Design the fixed half of a locking prosthetic ankle, 1,200 a year, for sea water. Datum: hinge centre.

Below: a spring plate whose seat rises 11 degrees rearward, 28 mm down at the centre, under a 0.5 mm shim. An M10 bolt square to it reaches 14.5 mm past the shim; a 4 mm dowel sits 17 mm behind.

Above: a 13 mm tongue with two 1 mm flanges, 18 mm across, swings 70 degrees on a 12 mm pin. Its sole lands 12 mm down, 14.5 to 19.5 mm ahead, with 18.5 kN. The pin carries 16 kN.

An 11.96 mm lock pin slides parallel to the hinge, 16 mm from it and 28 degrees behind upright, with 8.5 kN. Its 4.5 mm neck leads to a button on the other side, with an 8.4 mm hub that stops 8.8 mm from mid-plane and a 10.8 mm spring.

A rubber cuff with a 39 mm bore seals the base, from 16 to 21.5 mm down.

The tongue needs support on both sides and a floor to land on, so this is a fork on a round base, turned and then milled from titanium bar. The sole presses with 18,500 / (5 × 13) = 285 MPa. The listed grade 2 yields near 275, so it must be Ti-6Al-4V.

The gap is 15.1 mm, 0.1 more than tongue and flanges. The pivot bores are 12 and 11.9 mm, so the pin's smaller press land passes through the bushes unhurt. A 3.5 mm pad on one cheek lengthens the lock pin's guide to 10 mm. In the other cheek a 12 mm well seats the spring, and a 6 mm hole leaves the neck 0.75 mm all round for when the lock tilts under load. The ring between them stops the button's hub.

The cuff's groove is 41 mm across, which stretches it by 5 %. Two curved pockets beside the bolt save weight.

The part in CadQuery (millimetres):

```python
"""Lower body."""

import math
import cadquery as cq

HINGE_Z = 66.5  # above the floor; the part's own origin is the hinge centre
LEAD_IN = 0.5  # at the mouths of bores and of the fork
SHORT_LEAD = 0.3  # where the bearing length counts
SEAT_SLOPE = 11
SEAT_Z = 38.5  # above the floor, straight below the hinge centre
ANKLE_D = 44
GROOVE_D = 41
RIB = 1.5  # between the cuff's groove and the fork's foot
GROOVE_EDGE = 0.4
FORK_D = 42.5
FORK_FLATS = 28
FORK_GAP = 15.1  # 0.1 more than the tongue and two flanges
FORK_FOOT = -14.5
FORK_FLOOR = -12  # between the cheeks
FORK_ROOT = 1
CHEEK_RISE = 4  # the centre of the cheeks' round top
PAD_HEIGHT, PAD_EDGE = 3.5, 8.2  # on the far cheek, from this far beyond the hinge: it lengthens the lock pin's guide
LOWER_GROOVE = (-21.5, FORK_FOOT - RIB)
POCKET_RADIUS, POCKET_SWEEP, POCKET_WIDTH, POCKET_DEPTH = 13, 100, 10, 10  # in the base, each side of the bolt
PAD_X = -FORK_FLATS / 2 - PAD_HEIGHT
PIVOT_D = 12
PIVOT_END_D = 11.9  # the near cheek's bore, whose land on the pin passes through the bushes
LOCK_RADIUS = 16
LOCK_ANGLE = 28  # behind the upright
LOCK_D = 12
NECK_HOLE = 6  # in the near cheek: it stays clear of the neck when heel load tilts the head in its guide
WELL_D, WELL_DEPTH = 12, 5.2  # the spring's seat in the near cheek
BOLT_THREAD = 10
BOLT_LENGTH = 20
DOWEL_Y = 17
DOWEL_SEAT = 3.97
DOWEL_DRILLED = 6
SHIM_THICK = 0.5
CARBIDE_POINT = 140


def sin(degrees):
    return math.sin(math.radians(degrees))


def cos(degrees):
    return math.cos(math.radians(degrees))


def tan(degrees):
    return math.tan(math.radians(degrees))


def polar(radius, angle):
    """(y, z) at an angle behind the upright."""
    return radius * sin(angle), radius * cos(angle)


def seat_plane(depth=0, z=0):
    """The spring plate's seat, or a plane that far below it, with its origin on the bolt; z is where the piece's origin lies."""
    normal = cq.Vector(0, -sin(SEAT_SLOPE), cos(SEAT_SLOPE))
    return cq.Plane(cq.Vector(0, 0, SEAT_Z - z) - normal * depth, (1, 0, 0), normal)


def on_seat(y):
    """(y, z) on the spring plate's seat."""
    return y, SEAT_Z + y * tan(SEAT_SLOPE)


def base_mouth(plane, y=0):
    """A plane of the seat which looks down, with its origin that far behind the bolt."""
    return cq.Plane(plane.toWorldCoords((0, y)), plane.xDir, plane.zDir * -1)


def across(x, at=(0, 0), way=1):
    """A plane square to the hinge through (y, z), which looks along way."""
    return cq.Plane((x, *at), (0, 1, 0), (way, 0, 0))


def bore(mouth, d, depth, lead=LEAD_IN, point=180):
    """The room of a hole behind the plane mouth, with its lead-in and the point of the drill."""
    wall = [(d / 2, -depth), (d / 2, -lead), (d / 2 + lead, 0)]
    room = (
        cq.Workplane("XZ")
        .polyline([(0, 0), (0, -depth - d / 2 * tan(90 - point / 2)), *dict.fromkeys(wall)])
        .close()
        .revolve(360, (0, 0), (0, 1))
    )
    return room.val().moved(cq.Location(mouth))


LOCK_AT = polar(LOCK_RADIUS, LOCK_ANGLE)


def groove_outline(groove):
    """(radius, z) down through a cuff's groove, whose edges are broken."""
    rim, floor, (low, high) = ANKLE_D / 2, GROOVE_D / 2, groove
    return [(rim, high + GROOVE_EDGE), (rim - GROOVE_EDGE, high), (floor, high), (floor, low), (rim - GROOVE_EDGE, low), (rim, low - GROOVE_EDGE)]


def lower_outline():
    """The turned outline of the lower body as (radius, z), from the cheeks' top down past the base's front edge."""
    rim, fork = ANKLE_D / 2, FORK_D / 2
    foot = math.floor(on_seat(-rim)[1] - HINGE_Z)
    return [(fork, CHEEK_RISE + fork), (fork, FORK_FOOT), (rim, FORK_FOOT), *groove_outline(LOWER_GROOVE), (rim, foot)]


def far_flat():
    """(y, z) round the far cheek's flat: along the foot to the rear, and back along the pad's edge."""
    foot, edge, front = FORK_FOOT, PAD_EDGE, -ANKLE_D / 2
    return [(front, foot), ((edge - foot * cos(LOCK_ANGLE)) / sin(LOCK_ANGLE), foot), (front, (edge - front * sin(LOCK_ANGLE)) / cos(LOCK_ANGLE))]


def pocket(plane, way):
    """A curved pocket above the plane, on the side of the bolt that way points to."""
    inner, outer = POCKET_RADIUS - POCKET_WIDTH / 2, POCKET_RADIUS + POCKET_WIDTH / 2
    x, y = way * cos(POCKET_SWEEP / 2), way * sin(POCKET_SWEEP / 2)
    return (
        cq.Workplane(plane)
        .moveTo(inner * x, -inner * y)
        .threePointArc((way * inner, 0), (inner * x, inner * y))
        .tangentArcPoint((outer * x, outer * y), relative=False)
        .threePointArc((way * outer, 0), (outer * x, -outer * y))
        .tangentArcPoint((inner * x, -inner * y), relative=False)
        .close()
        .extrude(POCKET_DEPTH)
    )


turned, reach, cheek = lower_outline(), ANKLE_D, FORK_D / 2
underside = seat_plane(-SHIM_THICK, HINGE_Z)
near, far = FORK_FLATS / 2, -FORK_FLATS / 2

body = (
    cq.Workplane("XZ")
    .polyline([(0, turned[0][1]), *turned, (0, turned[-1][1])])
    .close()
    .revolve(360, (0, 0), (0, 1))
    .intersect(cq.Workplane(underside).rect(2 * reach, 2 * reach).extrude(2 * reach))
)

# the gap of the fork, the near flat and the pad's face
gap = (
    cq.Workplane("XY")
    .box(FORK_GAP, 2 * reach, reach, centered=(True, True, False))
    .edges("|Y and <Z")
    .fillet(FORK_ROOT)
)
for x, z in [(0, FORK_FLOOR), (near + FORK_GAP / 2, FORK_FOOT), (PAD_X - FORK_GAP / 2, FORK_FOOT)]:
    body = body.cut(gap.translate((x, 0, z)))

# the far flat, below the pad
relief = (
    cq.Workplane("YZ", origin=(far, 0, 0))
    .polyline(far_flat())
    .close()
    .extrude(-FORK_GAP)
    .faces(">X")
    .edges()
    .fillet(FORK_ROOT)
)
body = body.cut(relief)

# the cheeks' round tops, with a lead-in for the bushes' flanges
tops = (
    cq.Workplane("XY", origin=(0, 0, CHEEK_RISE))
    .polyline([
        (-reach, cheek), (-FORK_GAP / 2 - LEAD_IN, cheek), (-FORK_GAP / 2 + LEAD_IN, cheek - 2 * LEAD_IN), (FORK_GAP / 2 - LEAD_IN, cheek - 2 * LEAD_IN),
        (FORK_GAP / 2 + LEAD_IN, cheek), (reach, cheek), (reach, reach), (-reach, reach),
    ])
    .close()
    .revolve(180, (0, 0), (1, 0))
)
body = body.cut(tops)

body = (
    body.cut(bore(across(far, way=-1), PIVOT_D, near, SHORT_LEAD))
    .cut(bore(across(FORK_GAP / 2, way=-1), PIVOT_END_D, near, SHORT_LEAD))
    .cut(bore(across(PAD_X, LOCK_AT, -1), LOCK_D, near, SHORT_LEAD))
    .cut(bore(across(near, LOCK_AT), WELL_D, WELL_DEPTH))
    .cut(bore(across(near, LOCK_AT), NECK_HOLE, near, 0))
    .cut(bore(base_mouth(underside), BOLT_THREAD, BOLT_LENGTH))
    .cut(bore(base_mouth(underside, DOWEL_Y), DOWEL_SEAT, DOWEL_DRILLED, point=CARBIDE_POINT))
    .cut(pocket(underside, 1))
    .cut(pocket(underside, -1))
)

result = body
```
